All plugs of a take-out robot go into the underside of one sheet-metal box. This part carries their sockets. Positions are from the middle of the box's opening, x along it.

- The box is 1.5 mm sheet, its underside 370 × 120 mm, with an opening of 250 × 54 mm. Four M4 clinch nuts sit at x ±137, y ±28.
- Three round sockets with threads of 1.5 mm pitch: mains M25 at x −105, pendant M20 at −60, fence gate M16 at −22. Their shells screw in up to 10 mm.
- Press socket, size 32 A: cut-out 74 × 48 mm at x 65, four M4 screws on 92 × 42 mm.
- Plugs are pushed in and pulled by hand from below, so nothing may give or turn.
- One per robot, 300 a year.

The box's own sheet can't hold these sockets: 1.5 mm is one turn of their thread. A separate plate of 6061-T6, 10 mm thick, gives each shell more than six turns, so no lock nuts have to be reached inside the box. Medium thread locker keeps the shells from turning. The plate also stays stiff when a 50-pole plug is pulled.

At 290 × 72 mm it overlaps the opening by 20 mm at the ends and 9 mm along the sides. The fixing holes lie in those ends, clear of the opening.

Between the round threads there are at least 20 mm of metal, and fingers can get round each plug. The press cut-out has 6.5 mm corners, which an ordinary end mill leaves. Its four M4 threads go right through. The plate is milled in two set-ups.

The fixing screws also earth the plate. It is anodised and the box is painted, so plain screws may leave the metal round the 230 V inlet unearthed, just where hands go. Each of the four therefore has a serrated M4 washer under its head, whose teeth cut through the anodising and join the plate, by the screw and its clinch nut, to the earthed box. The teeth also keep these screws from turning, so they go in without thread locker, metal on metal. The box's designer is asked to keep paint out of the four nuts.

The part in build123d (millimetres):

```python
"""Socket plate."""

import math
from build123d import *

CLEAR = {3: 3.4, 4: 4.5, 5: 5.5, 6: 6.6, 8: 9, 10: 11, 16: 17.5}


def grid(dx, dy, x=0, y=0):
    """The four corners of a hole pattern."""
    return [(x + i * dx / 2, y + j * dy / 2) for i in (-1, 1) for j in (-1, 1)]


SOCKET_PLATE = (290, 72)
SOCKET_T = 10
SOCKET_FEET = grid(274, 56)
SOCKETS = {"Mains": (-105, 25), "Panel": (-60, 20), "Fence": (-22, 16)}  # place along the plate, and thread; the panel is the pendant
PRESS_AT, PRESS_CUTOUT, PRESS_SCREWS = 65, (74, 48), grid(92, 42)  # bulkhead housing of size 32 A, for EUROMAP 67
Z = Vector(0, 0, 1)
CUT = Mode.SUBTRACT
ON_BASE = (Align.CENTER, Align.CENTER, Align.MIN)


def corner(before, at, after, radius):
    """Start, middle and end of the arc that rounds a corner."""
    back, on = (before - at).normalized(), (after - at).normalized()
    half = math.radians(back.get_angle(on)) / 2
    reach = radius / math.tan(half)
    return at + back * reach, at + (back + on).normalized() * (radius / math.sin(half) - radius), at + on * reach


def outline(*points):
    """A sketch through the points; a third number rounds that corner."""
    spots = [Vector(p[0], p[1]) for p in points]
    arcs = [corner(spots[k - 1], spots[k], spots[(k + 1) % len(spots)], p[2]) if len(p) > 2 else (spots[k],) for k, p in enumerate(points)]
    edges = []
    for last, arc in zip(arcs[-1:] + arcs, arcs):
        if (arc[0] - last[-1]).length > 1e-6:
            edges.append(Edge.make_line(last[-1], arc[0]))
        if len(arc) > 1:
            edges.append(Edge.make_three_point_arc(*arc))
    return Face(Wire(edges))


def rounded(x0, x1, y0, y1, r):
    return outline((x0, y0, r), (x1, y0, r), (x1, y1, r), (x0, y1, r))


def window(at, size, r):
    return rounded(at[0] - size[0] / 2, at[0] + size[0] / 2, at[1] - size[1] / 2, at[1] + size[1] / 2, r)


def slab(sketch, start, end, on=Plane.XY, mode=Mode.ADD):
    """Extrudes a sketch, or several, between two heights over a plane."""
    faces = sketch if isinstance(sketch, list) else [sketch]
    extrude([on.offset(start) * face for face in faces], amount=end - start, dir=on.z_dir, mode=mode)


def level(points, z):
    return [(x, y, z) for x, y in points]


def boss(points, way, d, length, mode=Mode.ADD):
    with Locations(*[Plane(p, z_dir=way) for p in points]):
        Cylinder(d / 2, length, align=ON_BASE, mode=mode)


def drill(points, way, d, depth):
    boss(points, way, d, depth, CUT)


with BuildPart() as plate:
    slab(window((0, 0), SOCKET_PLATE, 4), 0, SOCKET_T)
    for x, thread in SOCKETS.values():  # 1.5 pitch
        drill([(x, 0, 0)], Z, thread, SOCKET_T)
    slab(window((PRESS_AT, 0), PRESS_CUTOUT, 6.5), 0, SOCKET_T, mode=CUT)
    drill([(PRESS_AT + x, y, 0) for x, y in PRESS_SCREWS], Z, 4, SOCKET_T)
    drill(level(SOCKET_FEET, 0), Z, CLEAR[4], SOCKET_T)  # serrated washers under these screws' heads earth the plate

result = plate.part
```
